Sealed to IP54 and wiped with 70% ethanol, this lower half of a pH meter's console stands on 1.5 mm feet, 5,000 a year. From the bench under the middle of the lid's top face (x right, y back, z up, mm), this 242x199 lid meets it on a plane rising 14.5° from y -93.8, z 11.4 in front, over a 1.5 wide sponge centred 1.9 inside the edge; four 2.9 screws square to that plane, ±86 across and -76 or 67 up from its middle, draw in bosses ending 2 below it, each with an O-ring (5 bore, 1 thick) in its end to seal round the screw. Six sockets on a board at z 11 (screws at 0,16.5; ±54,16.5; -9.5,68; ±66,68) pass rearward through a rubber sheet at x,z 55,21.1 (12.7 round), 37,18.6 and 22,15.1 (6 round), 2,18.1 (12x11), -28,18.9 (31x12.5) and -57,18.1 (9x11); an arm bracket (x from 77, y -15.5 to 47.5, top z 13; screws at 85,-5; 85,37; 99,-5; 99,37) brings 4.5 x 237 = 1,070 N mm.

A hollow tub with this many bosses repays a mould at 5,000 a year, so it is injection-moulded ABS with 2.5 mm walls, parted on the sloping seam. The sides lean 27°, which makes the rim 2.8 mm wide and lets it cover the sponge, whose inner edge lies 2.65 mm in.

The rear wall stands within 1.5° of upright, so one slide forms all six port holes. A 19 mm pad gives the pH socket's nut a seat square to its axis, which the drafted wall is not.

The lid's screws stand 14.5° off the mould's draw. Each screw well is a cone about the direction halfway between, open along both. The 3.8 mm holes follow the draw: a tilted 2.9 mm screw needs about 2.8 + 0.6 = 3.4 mm.

The bracket fits a bay 64 mm wide. Its screw bosses are 42 mm apart in y, so a push that way loads one pair with about 1,070 / 42 = 25 N.

The part in build123d (millimetres):

```python
"""Bottom shell."""

from math import cos, radians, tan
from build123d import *

WIDTH, LENGTH, CORNER, SLOPE, FACE_Z = 242, 199, 11, 14.5, 46
RIM = 10
WALL = 2.5
FOOT = 1.5
SIDE_LEAN, FRONT_LEAN = 27, 22
HEEL_WIDTH, HEEL_FRONT, HEEL_REAR, HEEL_LEAN, HEEL_DRAFT, BLEND = 226, 61, 95, 9, 1.5, 4
BOSS = 6
PILOT = 2.3
PCB = 1.6
SHELL_SCREWS = [(x, y) for x in (-86, 86) for y in (-76, 67)]
BOARD_Z = 11
SOCKET_Y = 91.5
BOARD_SCREWS = [(x, y) for y, middle, side in ((16.5, 0, 54), (68, -9.5, 66)) for x in (-side, middle, side)]  # the parts' legs slide in between the bosses
SOCKETS = {  # x, body (width, depth, height), height of axis, nose and mouth (width, height, corner, length)
    "pH socket": (55, (14.7, 15, 15.5), 8.5, (12.7, 12.7, 0, 8.7), None),  # BNC, 1/2-28 bulkhead thread
    "Reference socket": (37, (8, 12, 10), 6, (6, 6, 0, 5), (2, 2, 0, 10)),  # 2 mm
    "Temperature socket": (22, (12, 11, 5), 2.5, (6, 6, 0, 3), (3.6, 3.6, 0, 14)),  # 3.5 mm jack
    "USB socket": (2, (12, 12.5, 11), 5.5, (12, 11, 0.5, 4), (8.5, 7.8, 1, 9)),  # USB-B
    "Serial socket": (-28, (30.8, 8.5, 12.5), 6.25, (30.8, 12.5, 0.5, 4), None),  # D-sub 9
    "Power socket": (-57, (9, 11, 11), 6.5, (9, 11, 0.5, 3.5), (6.3, 6.3, 0, 10))}  # 5.5 x 2.1 jack
PORT_ROOM = {"Temperature socket": 2.3, "pH socket": 0.1}  # round a nose in the rear wall, where it isn't 1
BNC_PAD = (19, HEEL_REAR + 1)
ARM_X, ARM_Y, BRACKET_TOP = 150, 16, 13
BRACKET_WIDTH = 63
BRACKET_ROOT, BRACKET_SCREWS = 77, [(x, ARM_Y + y) for x in (85, 99) for y in (-21, 21)]
UP = (Align.CENTER, Align.CENTER, Align.MIN)
CUT = Mode.SUBTRACT
slant = lambda angle: tan(radians(angle))
FACE = Location((0, 0, FACE_Z), (SLOPE, 0, 0))
on_face = lambda x, y, z: (FACE * Pos(x, y, z)).position
SEAM_Z = -RIM - 2  # where the bosses of the two shells meet


def prism(plan, z0, z1, spots=((0, 0),), taper=0, mode=Mode.ADD):
    """A sketch at z0, extruded to z1, narrowed by the draft angle and copied to each spot."""
    with BuildPart() as block:
        extrude(plan, z1 - z0)
        if taper:
            draft([face for face in block.faces() if abs(face.normal_at().Z) < 0.5], Plane.XY, taper if z1 > z0 else -taper)
    with Locations(*[(x, y, z0) for x, y in spots]):
        add(block.part, mode=mode)


def disc(d, z0, z1, *args, **more):
    """Round bosses or holes."""
    with BuildSketch() as plan:
        Circle(d / 2)
    prism(plan.sketch, z0, z1, *args, **more)


def slab(size, corner, z0, z1, *args, **more):
    """Blocks or pockets, with round corners if a radius is given."""
    with BuildSketch() as plan:
        RectangleRounded(*size[:2], corner) if corner else Rectangle(*size[:2])
    prism(plan.sketch, z0, z1, *args, **more)


def grown(size, by):
    return size[0] + 2 * by, size[1] + 2 * by


def tub(inset):
    """The bottom shell's form, so far inside its skin: leaning sides, an upright heel, screw wells and the bracket's bay."""
    side, floor = inset / cos(radians(SIDE_LEAN)), FOOT + inset
    seam = Plane(FACE).offset(-RIM)
    front, rear = (on_face(WIDTH / 2 - side, way * (LENGTH / 2 - side), -RIM) for way in (-1, 1))
    ends = front.Y + (front.Z - floor) * slant(FRONT_LEAN), rear.Y - (rear.Z - floor) * slant(SIDE_LEAN)
    half = [front.X - (front.Z + (y - front.Y) * slant(SLOPE) - floor) * slant(SIDE_LEAN) for y in ends]
    with BuildPart() as heel:
        for z in (floor, rear.Z + 1):
            flare = (z - FOOT) * slant(HEEL_DRAFT) - inset
            y0, y1 = HEEL_FRONT - (z - FOOT) * slant(HEEL_LEAN) + inset, HEEL_REAR + flare
            with BuildSketch(Plane.XY.offset(z)):
                with Locations((0, (y0 + y1) / 2)):
                    RectangleRounded(HEEL_WIDTH + 2 * flare, y1 - y0, 6 - inset)
        loft(ruled=True)
        split(bisect_by=seam, keep=Keep.BOTTOM)
    with BuildPart() as form:
        with BuildSketch(Plane.XY.offset(floor)) as sole:
            Polygon((half[0], ends[0]), (half[1], ends[1]), (-half[1], ends[1]), (-half[0], ends[0]), align=None)
            fillet(sole.vertices(), CORNER - 2 - side)
        with BuildSketch(seam):
            RectangleRounded(*grown((WIDTH, LENGTH), -side), CORNER - side)
        sides = loft(ruled=True)
        add(heel.part)
        fillet([crease for crease in new_edges(sides, heel.part, combined=form.part) if (crease @ 0.5).Z > floor + 0.1], BLEND + inset)
        fillet(form.faces().sort_by(Axis.Z)[0].edges(), BLEND - inset)
        bay = grown((2 * (ARM_X - BRACKET_ROOT), BRACKET_WIDTH), 0.5 + inset)
        slab(bay, 3 + inset, 0, BRACKET_TOP + inset, [(ARM_X, ARM_Y)], taper=1, mode=CUT)
        for x, y in SHELL_SCREWS:  # each well opens both along its screw and along the draw
            seat = FACE * Pos(x, y, SEAM_Z - WALL + inset)
            with BuildPart(mode=CUT):
                with Locations(seat * Rot(-SLOPE / 2, 0, 0) * Pos(0, 0, -60)):
                    Cone(4 + 0.8 * inset + 60 * slant(SLOPE / 2 + 1), 4 + 0.8 * inset - 2 * slant(SLOPE / 2 + 1), 62, align=UP)
                split(bisect_by=Plane(seat), keep=Keep.BOTTOM)
    return form.part


def nose(size, y0, y1, x=0, z=0, mode=Mode.ADD):
    """A round or rounded bar along y."""
    with BuildSketch(Plane.XZ.offset(-y0)) as section:
        with Locations((x, z)):
            RectangleRounded(*size[:3]) if size[2] else Circle(size[0] / 2)
    extrude(section.sketch, y0 - y1, mode=mode)


def nose_height(name):
    """Above the board: a round nose lies on its socket's axis, a square one is the body's own end."""
    _, body, axis, port, _ = SOCKETS[name]
    return body[2] / 2 if port[2] else axis


with BuildPart() as shell:
    add(tub(0))
    add(tub(WALL), mode=CUT)
    for x, y in SHELL_SCREWS:
        spot = on_face(x, y, SEAM_Z - WALL / 2)
        disc(3.8, spot.Z - 3, spot.Z + 3, [(spot.X, spot.Y)], mode=CUT)
    disc(BOSS, FOOT + WALL, BOARD_Z, BOARD_SCREWS, taper=0.5)
    disc(PILOT, BOARD_Z, FOOT + 1.1, BOARD_SCREWS, mode=CUT)
    disc(BOSS + 0.5, BRACKET_TOP + WALL, BRACKET_TOP + 9.5, BRACKET_SCREWS, taper=0.5)
    disc(PILOT, BRACKET_TOP, BRACKET_TOP + 7.5, BRACKET_SCREWS, mode=CUT)
    nose((BNC_PAD[0], BNC_PAD[0], 0), HEEL_REAR - 1, BNC_PAD[1], SOCKETS["pH socket"][0], BOARD_Z + PCB + nose_height("pH socket"))  # seat of the pH socket's nut
    for name, (x, _, _, port, _) in SOCKETS.items():
        nose((*grown(port, PORT_ROOM.get(name, 1)), port[2]), SOCKET_Y, HEEL_REAR + 2, x, BOARD_Z + PCB + nose_height(name), CUT)

result = shell.part
```
